The main switch and charging socket of a round robot vacuum sit in a recess in its side. This part carries both and fills the opening. Datum: middle of the opening, on a plane 158.8 mm from the body's axis; x level, y up, z outward; mm.

- The opening spans two shells that meet at y 4. It runs from y -15.5 to 15.6; its half width is 19.8 at the foot, 20.8 at the joint and 20.2 at the top.
- The lower shell has an upright groove behind the opening, 46.2 wide and 2.0 deep at its foot (z -1.9 to 0.1), a little wider at the joint. The part slides in from above before the upper shell closes.
- The body's outside is round, with a radius of 164.1 at the opening's foot, 165 at the joint and 164.6 at the opening's top; nothing may stand out of it.
- Rocker switch: cut-out 13.5 x 8.5, rim 15 x 10.5, panel 0.8 to 2 thick.
- Socket: M8 thread with a nut behind, flange 10 across.
- Plugged in by hand daily; 100,000 a year.

Plugging in pushes and pulls on this part every day, so the shells should hold it, not glue or small hooks. A plate 46 x 31 mm drops into the groove and is shut in by the upper shell. At 1.8 mm it slides into the 2.0 mm foot of the groove and stays within the switch's 2 mm limit.

Switch and socket stand side by side, 17 mm apart. Their rims of 10.5 and 10 mm then leave almost 7 mm between them. The cut-outs are 8.5 x 13.7 mm and 8.2 mm round.

A frame 1.6 mm thick at the plate and 1.3 mm at its edge rises from the plate and lines the recess. It follows the opening's leaning sides with 0.3 to 0.4 mm of room and ends at radius 163.8. That is 1.2 mm inside the body at the joint and 0.3 mm at the foot, where the body's radius is only 164.1. A frame that ends at 164.3 is 0.7 mm inside at the joint, but stands out by 0.2 mm at the foot. It is moulded in ABS with draft on the frame, so plate and frame leave the mould without slides.

The part in CadQuery (millimetres):

```python
"""Switch panel."""

import math
import cadquery as cq

WALL = 2
DRAFT = 1
SHUT_OFF = 3
ROOT = WALL / 4  # radius at the roots of ribs
RADIUS = 165
SPLIT_Z = 47.5
SIDE_W = 40
SIDE_Z = (28, 59)
SIDE_FACE_R = 158.8
SIDE_T = 1.8
SIDE_PITCH = 17
SIDE_BULGE = 0.5  # its ends lean as the moulds' shut-offs do, and stand out this much at the joint of the shells
ROCKER_SWITCH_CUT_L = 13.5  # cut-out length
ROCKER_SWITCH_CUT_W = 8.5  # cut-out width


def twin(half):
    """A symmetric outline from its half on the +x side, which runs toward +y."""
    return [*half, *((-x, y) for x, y in reversed(half))]


def inset(points, by):
    """An anticlockwise polygon with every side moved inward."""
    moved = []
    for a, b, c in zip(points[-1:] + points[:-1], points, points[1:] + points[:1]):
        m, n = (cq.Vector(p[1] - q[1], q[0] - p[0]).normalized() for p, q in ((a, b), (b, c)))
        moved.append((cq.Vector(*b) + (m + n) * (by / (1 + m.dot(n)))).toTuple()[:2])
    return moved


def outline(points, radius):
    return cq.Sketch().polygon([*points, points[0]]).vertices().fillet(radius)


def side_half_width(z):
    return SIDE_W / 2 + SIDE_BULGE - abs(z - SPLIT_Z) * math.tan(math.radians(SHUT_OFF))


height = SIDE_Z[1] - SIDE_Z[0]
face = twin([(side_half_width(z), z - sum(SIDE_Z) / 2) for z in (SIDE_Z[0], SPLIT_Z, SIDE_Z[1])])

# switch and socket
plate = (
    cq.Workplane("XY")
    .rect(SIDE_W + 6, height)
    .extrude(-SIDE_T)
    .moveTo(-SIDE_PITCH / 2, 0)
    .rect(ROCKER_SWITCH_CUT_W, ROCKER_SWITCH_CUT_L + 0.2)
    .cutThruAll()
    .moveTo(SIDE_PITCH / 2, 0)
    .circle(8.2 / 2)
    .cutThruAll()
)

# the pocket narrows toward the plate
pocket = (
    cq.Workplane("XY")
    .placeSketch(outline(inset(face, 1.3), 1))
    .extrude(8, taper=2)
    .mirror("XY")
    .translate((0, 0, 8))
    .faces("<Z")
    .edges()
    .fillet(ROOT)
)

# stays inside the body at the opening's foot too, where that is narrowest
body = cq.Workplane("XZ", origin=(0, 0, -SIDE_FACE_R)).circle(RADIUS - 1.2).extrude(height, both=True)

rim = (
    cq.Workplane("XY")
    .placeSketch(outline(face, 1))
    .extrude(8, taper=DRAFT)
    .cut(pocket)
    .intersect(body)
)

result = plate.union(rim)
```
